- Removable cover over the electronics at the back of a robot joint. People lean on it and service staff take it off.
- Datum: the joint's front face, z = 0, on its axis; x points to the neighbouring link.
- Housing edge: a slanted plane through z = 113 at x = -82, rising 19° toward x. The outline is about 180 by 155 mm, with a 4 mm wall. The posts hold the parts 2 mm apart, and a foam seal, 3 mm thick when free, is squeezed into this gap.
- The edge has seven scallops inside, Ø10, cut 0.8 mm into the wall and 8 mm down from the edge, at 0°, ±70°, ±105° and ±150°.
- Four slender threaded posts, M3, end at z = 186 on Ø98, at ±47° and ±118°. They take a light pull but must not be bent.
- The circuit board lies at z = 156, with wire loops up to 30 mm above it.
- Live parts at 48 V; nearby spatter; IP54.
- 1000 a year.

This is a curved shell around live electronics, so it is moulded in flame-retardant PC-ABS. The wall is 2.5 mm and continues the housing's skin.

The posts can pull the cap down but not hold it sideways. Seven ribs therefore run down the inside and end in tongues that reach past the seal into the housing's scallops. With 0.2 mm of play they touch before the posts bend much, and a push goes into the metal. The ribs are 1.3 mm thick at their tips, about half the wall, but their draft thickens them to about 1.9 mm, three quarters of the wall, where they fade out above. Faint sink marks may show there. Slanted tips guide them in.

Four bosses, Ø9.4, stand on the posts. Each has a Ø6.2 well from outside with a 2 mm floor under the screw head, so the heads lie sunk and the screws stay short. The screws themselves don't seal: where the cap faces up, open wells would hold water, which could seep under the heads and through the Ø3.4 holes to the live board, and IP54 would be missed. A soft silicone plug, Ø7 by 8, is therefore pressed into each well, right down onto the screw head. The well is Ø6.3 to Ø6.6 there, so the plug is squeezed by 0.4 to 0.7 mm across and shuts the water out. A thin wire laid beside the plug lets the air out, and is then drawn. Service staff pull the plugs with a hook and fit new ones. Wells and bosses have 1° of draft and the ribs 0.5°, all along the joint's axis, so a plain two-part mould releases them. The crown ends in a flat tilted by 16°.

The part in build123d (millimetres):

```python
"""Shoulder cap."""

from bisect import bisect
from functools import cache
from itertools import accumulate
from math import atan2, cos, degrees, hypot, pi, radians, sin, tan
from typing import NamedTuple
from build123d import *

TIGHT = 0.01  # on the radius of a press seat
FLAT_PLAY = 0.12  # off each driving flat of a shaft, so that only its round seat centres a hub
CLEAR = {2: 2.4, 2.5: 2.9, 3: 3.4, 4: 4.5, 5: 5.5, 6: 6.6, 8: 9}
BAND_W = 13
STEP = 0.5
CAP_WALL, CAP_FLOOR, CAP_BORE, CAP_BOSS = 2.5, 2, 6.2, 9.4
GASKET_GAP = 2
RIB_ANGLES, RIB_W, RIB_T, RIB_DRAFT = (0, 70, -70, 105, -105, 150, -150), 5, 1.3, 0.5
TONGUE = 5
TONGUE_PLAY = 0.2
SCALLOP_CUT = 0.8
BROW = 6  # housing left between the mouth and the cap
DOME, CROWN_BLEND, SECTIONS = 2, 0.33, 32
CUP_Z = 17
PILOT = 3
CAM_W = 8
SEAL_COLLAR_W = 5.5
STEADY_W = 4
REAR_T = 6
RING_W = 5
READ_GAP = 0.6
BOARD_T = 1.6
POST_ANGLES = (47, 118, -118, -47)
CARRIER_WALL = 3
BOSS_H = 3.5


class Size(NamedTuple):
    """One size of drive cartridge and of the seam at its output. Round sizes are radii."""

    gear: int
    mouth: float  # outside of the link that takes this output
    nose: float  # outside of the housing at its output face
    rim: float  # the sensor's spigot
    rim_w: float
    spoke: float
    seal: float
    waist: float  # gear case in the housing's shoulder
    bearing: float  # bore of the main bearing
    race: float
    spline: float
    spline_w: float
    cup: float
    cup_l: float
    tube: float
    bore: float
    journal: float
    front_wall: float
    motor: float
    stator: float
    stator_l: float
    rotor: float
    brake: float
    brake_l: float
    board: float
    pad: tuple  # under the board's power stage: x, y, width, depth
    count: int  # screws in each ring
    screw: float
    seam_screw: tuple  # thread, length: about two diameters of it lie in a cast spigot
    seam_count: int
    sensor_wall: float
    mount_ring: tuple  # radius, screw length
    stack_ring: tuple
    sensor_ring: tuple
    cup_ring: tuple  # radius, thread, screw length
    boss: float  # of the flexspline, and the sensor's hub
    steady: tuple  # bore and outside of the bearing under the output encoder
    shaft_seal: tuple  # outside, width
    pin: float  # across the dowels that share the torque with each ring of screws
    posts: float
    ratio: int
    motor_torque: float  # N m, without end
    gear_torque: float  # N m that the gear may carry on average
    peak: float  # N m at the joint
    amps: float  # in each phase at rated torque
    brake_watts: float

    land = property(lambda s: s.rim - STEP)
    bearing_pilot = property(lambda s: s.race + 2)
    motor_z = property(lambda s: CUP_Z + s.cup_l)
    spline_z = property(lambda s: s.motor_z - s.spline_w)
    shaft_z = property(lambda s: s.motor_z - CAM_W - SEAL_COLLAR_W)
    stator_z = property(lambda s: s.motor_z + s.front_wall + 0.5)
    rear_z = property(lambda s: s.stator_z + s.stator_l + 1)
    brake_z = property(lambda s: s.rear_z + PILOT + REAR_T)
    brake_top = property(lambda s: s.brake_z + s.brake_l)
    ring_z = property(lambda s: s.brake_top + 1)
    reader_z = property(lambda s: s.ring_z + RING_W + READ_GAP)
    outer_ring_z = property(lambda s: s.reader_z + BOARD_T + READ_GAP)
    board_z = property(lambda s: s.brake_top + 22)
    board_top = property(lambda s: s.board_z + BOARD_T)
    deck_z = property(lambda s: s.board_z - BOSS_H)
    steady_z = property(lambda s: s.deck_z - STEADY_W)
    tube_end = property(lambda s: s.deck_z - 1)
    hub_flat = property(lambda s: s.journal - 1.2)
    flat = property(lambda s: s.hub_flat - FLAT_PLAY)
    cam_seat = property(lambda s: s.journal - 0.5 + TIGHT)
    collar_bore = property(lambda s: s.journal - 0.75)
    centre = property(lambda s: s.tube + 2)
    reader = property(lambda s: s.journal + 13)
    skirt = property(lambda s: s.posts + 1)  # inside of the drive carrier
    carrier = property(lambda s: s.skirt + CARRIER_WALL)


LARGE = Size(
    32, mouth=81, nose=82, rim=73, rim_w=9, spoke=5, seal=77.5, waist=63, bearing=42.5, race=57, spline=55, spline_w=17, cup=40.5, cup_l=42,
    tube=11, bore=9.5, journal=15, front_wall=13, motor=60, stator=52, stator_l=32, rotor=31, brake=42, brake_l=18, board=54, pad=(4, 38, 34, 14), count=12, screw=5,
    seam_screw=(4, 14), seam_count=20, sensor_wall=6, mount_ring=(70, 20), stack_ring=(50, 40), sensor_ring=(48, 16), cup_ring=(20, 8, 30), boss=27.5, steady=(12.5, 16), shaft_seal=(15, 4), pin=5, posts=49,
    ratio=120, motor_torque=3.3, gear_torque=281, peak=346, amps=16, brake_watts=10,
)
SMALL = Size(
    20, mouth=48.5, nose=49.5, rim=42, rim_w=8, spoke=2, seal=46, waist=38.5, bearing=26, race=34.5, spline=35, spline_w=10, cup=25.5, cup_l=29,
    tube=7, bore=6, journal=10, front_wall=9, motor=37.5, stator=30, stator_l=20, rotor=16, brake=26, brake_l=13, board=37, pad=(3, 27.5, 26, 9), count=8, screw=3,
    seam_screw=(4, 12), seam_count=16, sensor_wall=5, mount_ring=(42, 20), stack_ring=(31, 25), sensor_ring=(29, 16), cup_ring=(13, 5, 30), boss=17.5, steady=(8.5, 11.5), shaft_seal=(11, 3), pin=3, posts=32.5,
    ratio=100, motor_torque=0.45, gear_torque=64, peak=50, amps=4, brake_watts=5,
)


class Head(NamedTuple):
    """A joint's housing with its cap: a barrel along z, and a mouth along x that takes the neighbouring link."""

    name: str
    size: Size  # cartridge inside
    takes: Size  # spigot in its mouth
    barrel: float  # radius
    axis: float  # output face to the mouth's axis
    reach: float  # barrel's axis to the mouth's face
    crown: float  # mouth's axis to the cap's flat
    top: float  # radius that the barrel tapers to
    brow: float  # how full the cap is over the mouth
    lean: float  # how far its back draws in
    tilt: float  # of the flat
    seam: float  # height of the cap's seam at the back
    wall: float
    post: int  # length of the posts under the cap


SHOULDER = Head("Shoulder", LARGE, LARGE, barrel=82, axis=88, reach=117, crown=122, top=61, brow=0.75, lean=0.15, tilt=16, seam=25, wall=4, post=30)
WRIST_HEAD = Head("Wrist", SMALL, SMALL, barrel=52, axis=58, reach=75, crown=105, top=40, brow=1.6, lean=0.06, tilt=6, seam=20, wall=4, post=25)
KEYPAD_TAIL = 9


def section(points):
    """Half of a round piece, from (radius, z) corners."""
    with BuildSketch(Plane.XZ) as sketch:
        Polygon(*points, align=None)
    return sketch.sketch


def polar(radius, angle):
    return radius * cos(radians(angle)), radius * sin(radians(angle))


def facing_up(spots, z):
    return [Pos(x, y, z) for x, y in spots]


def ease(t):
    t = min(max(t, 0), 1)
    return t * t * (3 - 2 * t)


def blend(a, b, width):
    """The lesser of a and b, rounded where they come within width of each other."""
    near = max(width - abs(a - b), 0) / width if width else 0
    return min(a, b) - near**3 * width / 6


def crown_plane(h):
    """The flat of the cap; it leans away from the mouth."""
    return Plane(Pos(0, 0, h.axis + h.crown) * Rot(0, -h.tilt, 0))


def seam_plane(h):
    """The slanted face between housing and cap: low at the back, just over the mouth in front."""
    slope = atan2(h.takes.mouth + BROW - h.seam, h.barrel + h.reach - BAND_W - BROW)
    return Plane(Pos(-h.barrel, 0, h.axis + h.seam) * Rot(0, -degrees(slope), 0))


def outside(h, x, y, z):
    """About how far a point lies outside the head: a barrel that tapers to a rounded crown, with a filleted throat under the mouth and a brow that sweeps down onto it."""
    neck, high, ahead = h.reach - BAND_W, z - h.axis, max(x, 0)
    radius = h.size.nose + (h.barrel - h.size.nose) * ease(z / h.axis) - (h.barrel - h.top) * (max(high, 0) / h.crown) ** 2
    barrel = hypot(x if x > 0 else x * (1 + h.lean * ease((high + 0.4 * h.axis) / h.crown)), y) - radius
    branch = hypot(2 * min(x, 0), y, high) - h.takes.mouth
    fan = degrees(atan2(z, neck - x))
    throat = blend(barrel, branch, 1.2 * hypot(z, neck - x) * ease(ahead / h.barrel * 1.3) * ease(fan / 30) * ease((90 - fan) / 30))
    share = ahead**2 / (ahead**2 + h.brow * max(neck**2 - ahead**2, 0))
    brow = (1 - share) * ((barrel + radius) ** 2 - ahead**2 - radius * abs(radius)) / (2 * h.barrel) + share * branch
    side = throat + (brow - throat) * ease(0.7 + high / h.takes.mouth)
    crown = (high - h.crown) * cos(radians(h.tilt)) - x * sin(radians(h.tilt)) - DOME
    return -blend(-side, -crown, CROWN_BLEND * h.barrel)


def depth(h, x, y, z):
    """How deep a point lies under the skin, square to it."""
    here = outside(h, x, y, z)
    rise = hypot(outside(h, x - 0.1, y, z) - here, outside(h, x, abs(y) + 0.1, z) - here, outside(h, x, y, z + 0.1) - here)
    return -here * 0.1 / max(rise, 0.02)


def outward(h, point):
    """The way square out of the skin."""
    return Vector([outside(h, *(point + step)) - outside(h, *(point - step)) for step in ((0.1, 0, 0), (0, 0.1, 0), (0, 0, 0.1))])


def pierce(h, start, way, wall=0):
    """Where a line from inside the head meets the skin, or the inner face of a wall under it."""
    near, far = 0, 3 * h.barrel
    (x, y, z), (u, v, w) = start, Vector(way).normalized()
    for _ in range(24):
        run = (near + far) / 2
        near, far = (run, far) if depth(h, x + u * run, y + v * run, z + w * run) > wall else (near, run)
    return Vector(x + u * run, y + v * run, z + w * run)


def fan_line(h, fan):
    """Throat and back of the section that leans by fan degrees from the output face toward the mouth."""
    neck, way = h.reach - BAND_W, Vector(-cos(radians(fan)), 0, sin(radians(fan)))
    middle = Vector(neck, 0, 0) + way / hypot(way.X / neck, way.Z / h.axis)
    return pierce(h, middle, -way), pierce(h, middle, way)


@cache
def fan_lines(h):
    """Sections at even steps over the head's back; three more at each end run out past the faces."""
    fans = [k / 10 for k in range(-200, 1051)]
    backs = [fan_line(h, fan)[1] for fan in fans]
    runs = [0, *accumulate((b - a).length for a, b in zip(backs, backs[1:]))]
    first, last = runs[fans.index(0)], runs[fans.index(90)]
    return [fan_line(h, fans[bisect(runs, first + (last - first) * (k + 0.5) / SECTIONS) - 1]) for k in range(-3, SECTIONS + 3)]


def outline(half):
    """A closed curve through the points of one side and their mirror images."""
    points = half + [Vector(p.X, -p.Y, p.Z) for p in half[-2:0:-1]]
    count, quarter = len(points), len(points) // 4
    slope = lambda k: (points[(k + 1) % count] - points[k - 1]) / 2
    return Wire([Edge.make_spline((points * 2)[k : k + quarter + 1], [slope(k), slope(k + quarter)], parameters=list(range(quarter + 1)), scale=False) for k in range(0, count, quarter)])


@cache
def skin(h, wall=0):
    """One loft from the round output face to the round mouth, with the cap's flat cut on it; with wall, the room inside."""
    turns = [pi * k / 24 for k in range(25)]
    halves = [[pierce(h, (throat + back) / 2, Vector(0, h.barrel * sin(t), 0) + (throat - back) / 2 * cos(t), wall) for t in turns] for throat, back in fan_lines(h)]
    body = Solid.make_loft([outline(half) for half in halves])
    return body.split(Plane.XY, Keep.TOP).split(Plane.YZ.offset(h.reach - BAND_W), Keep.BOTTOM).split(crown_plane(h).offset(-wall), Keep.BOTTOM)


def post_spots(s):
    return [polar(s.posts, angle) for angle in POST_ANGLES]


def rib_places(h):
    """On the inner edge of the cap's seam, x pointing out through the wall."""
    seam, places = seam_plane(h), []
    middle = seam.from_local_coords((h.barrel / seam.x_dir.X, 0, 0))
    for x, y in (polar(1, angle) for angle in RIB_ANGLES):
        spot = pierce(h, middle, seam.x_dir * x / seam.x_dir.X + seam.y_dir * y, h.wall - SCALLOP_CUT)
        way = outward(h, spot)
        places.append(Pos(spot) * Rot(0, 0, degrees(atan2(way.Y, way.X))))
    return places


def cap_seat(h):
    return h.size.board_top + h.post


def cap_bosses(h):
    """Four drafted bosses that stand on the posts."""
    seat, top = cap_seat(h), h.axis + h.crown + 20
    with BuildPart() as part:
        with Locations(*facing_up(post_spots(h.size), seat)):
            Cone(CAP_BOSS / 2, CAP_BOSS / 2 + (top - seat) * tan(radians(1)), top - seat, align=(Align.CENTER, Align.CENTER, Align.MIN))
    return part.part


def cap_rib(h):
    with BuildPart() as part:
        with BuildSketch(Plane.XY.offset(-TONGUE)):
            Rectangle(2 * RIB_W, RIB_T)
        extrude(amount=h.crown, taper=-RIB_DRAFT)
    return part.part


def cap_ribs(h):
    return [place * cap_rib(h) for place in rib_places(h)]


def cap_tongues(h):
    """The ribs reach down past the gasket, so that a sideways push on the cap goes into the housing and not into the posts."""
    edge = Plane(Pos(-TONGUE_PLAY, 0, 0) * Rot(0, 90 + RIB_DRAFT, 0))
    lead_in = Plane(Pos(-TONGUE_PLAY - 1, 0, -TONGUE) * Rot(0, 120, 0))
    tongue = cap_rib(h).split(edge, Keep.BOTTOM).split(lead_in, Keep.BOTTOM)
    return [(place * tongue).split(seam_plane(h).offset(GASKET_GAP), Keep.BOTTOM) for place in rib_places(h)]


def cap_wells(h):
    """The sunk screw holes. A soft silicone plug, 7 across and 8 long, is pressed in over each head to keep water out."""
    seat, top = cap_seat(h), h.axis + h.crown + 25
    floor, hole = seat + CAP_FLOOR, CLEAR[3] / 2
    with BuildPart() as well:
        revolve(section([(0, seat), (hole, seat), (hole + 0.05, floor), (CAP_BORE / 2, floor), (CAP_BORE / 2 + (top - floor) * tan(radians(1)), top), (0, top)]), Axis.Z)
    wells = [Pos(x, y) * well.part for x, y in post_spots(h.size)]
    if h is WRIST_HEAD:  # way for the keypad's lead
        wells.append(Solid.make_cone(KEYPAD_TAIL / 2, KEYPAD_TAIL / 2 + 0.4, 8, Plane.XY.offset(h.axis + h.crown - 5)))
    return wells


h = SHOULDER

with BuildPart() as room:
    add(skin(h, CAP_WALL))
    add(cap_bosses(h), mode=Mode.SUBTRACT)
    add(cap_ribs(h), mode=Mode.SUBTRACT)
with BuildPart() as part:
    add(skin(h))
    split(bisect_by=seam_plane(h).offset(GASKET_GAP), keep=Keep.TOP)
    add(room.part, mode=Mode.SUBTRACT)
    add(cap_wells(h), mode=Mode.SUBTRACT)
    add(cap_tongues(h))

result = part.part
```
